Design a detachable leg for a raised dog bed. The owner fits it with one screw.

Measure from the leg's top end, which seats against the roof of a socket. The socket is 18 mm deep, with a bore of 25.3 mm at the roof and 25.6 at the mouth. Four small ribs in it, 24.9 mm across at the roof, should just grip. Three curved keys hang from the roof at 120 degree spacing, to stop the leg turning. Each is 2.2 mm thick on a radius of 8.5 mm, spans 90 degrees plus its round ends, and is about 17 mm long. An M6 screw comes down the axis and reaches 16 mm below the roof.

The floor is 131 mm below the roof, and a soft foot 2.5 mm thick, made to suit your lower end, goes between.

Loads are 500 N down, or 125 N sideways at the foot. It stands on wet ground. 80,000 a year.

At this volume one extrusion can form the tube, its cells and the screw port together. The leg is a 25 mm tube in 6063-T6 with a 1.5 mm wall. Three 1.8 mm spokes carry a 12 mm hub, whose 5 mm port is tapped M6. That saves a separate threaded insert.

The spokes leave three cells between radii of 6 and 11 mm. The keys fill 7.4 to 9.6 mm, so they enter freely, and the spokes then stop the leg turning.

Sideways load bends the leg most at the socket's mouth: 125 N x 110.5 mm = 13.8 N m. On a section modulus of about 800 mm³ that is 17 MPa, so stiffness and fit matter more than strength.

The length is 131 - 2.5 = 128.5 mm. The thread runs 24 mm deep, well past the screw's end, behind a small countersink that leads the screw in. After sawing and tapping, the leg is tumbled to remove burrs, then anodised, thread included.

The part in FreeCAD (millimetres):

```python
"""Leg, standing on z = 0; its top end, from which the brief measures, is at z = LEG_L."""

import FreeCAD as App
import Part
from FreeCAD import Vector

HEIGHT = 150
CAP_H = 16
WALL = 3
SCREW_D = 6
LEG_D = 25
FOOT_T = 2.5
LEG_WALL, SPOKES, SPOKE_T, HUB_D, CELL_R = 1.5, 3, 1.8, 12, 1.8
PORT_D, THREAD_L, THREAD_MOUTH = 5, 24, 6.6  # tapped M6 at the top
SEAM_Z = HEIGHT - CAP_H
LEG_BORE = LEG_D - 2 * LEG_WALL
LEG_L = SEAM_Z - WALL - FOOT_T


def leg_cells(spoke):
    """The hollows between the leg's wall, hub and spokes."""
    cells = Part.makeCylinder(LEG_BORE / 2, LEG_L).cut(Part.makeCylinder(HUB_D / 2, LEG_L))
    length = (LEG_BORE - HUB_D) / 2 + 2
    bar = Part.makeBox(length, spoke, LEG_L, Vector(HUB_D / 2 - 1, -spoke / 2, 0))
    for i in range(SPOKES):
        cells = cells.cut(bar.rotated(Vector(0, 0, 0), Vector(0, 0, 1), i * 360 / SPOKES))
    upright = [e for e in cells.Edges if e.BoundBox.ZLength > LEG_L / 2]
    return cells.makeFillet(CELL_R, upright)


leg = Part.makeCylinder(LEG_D / 2, LEG_L).cut(Part.makeCylinder(PORT_D / 2, LEG_L))
leg = leg.cut(leg_cells(SPOKE_T))
leg = leg.cut(Part.makeCylinder(SCREW_D / 2, THREAD_L, Vector(0, 0, LEG_L - THREAD_L)))

# 90 degree countersink, as deep as its radius
mouth_r = THREAD_MOUTH / 2
result = leg.cut(Part.makeCone(0, mouth_r, mouth_r, Vector(0, 0, LEG_L - mouth_r)))
Part.show(result)
```
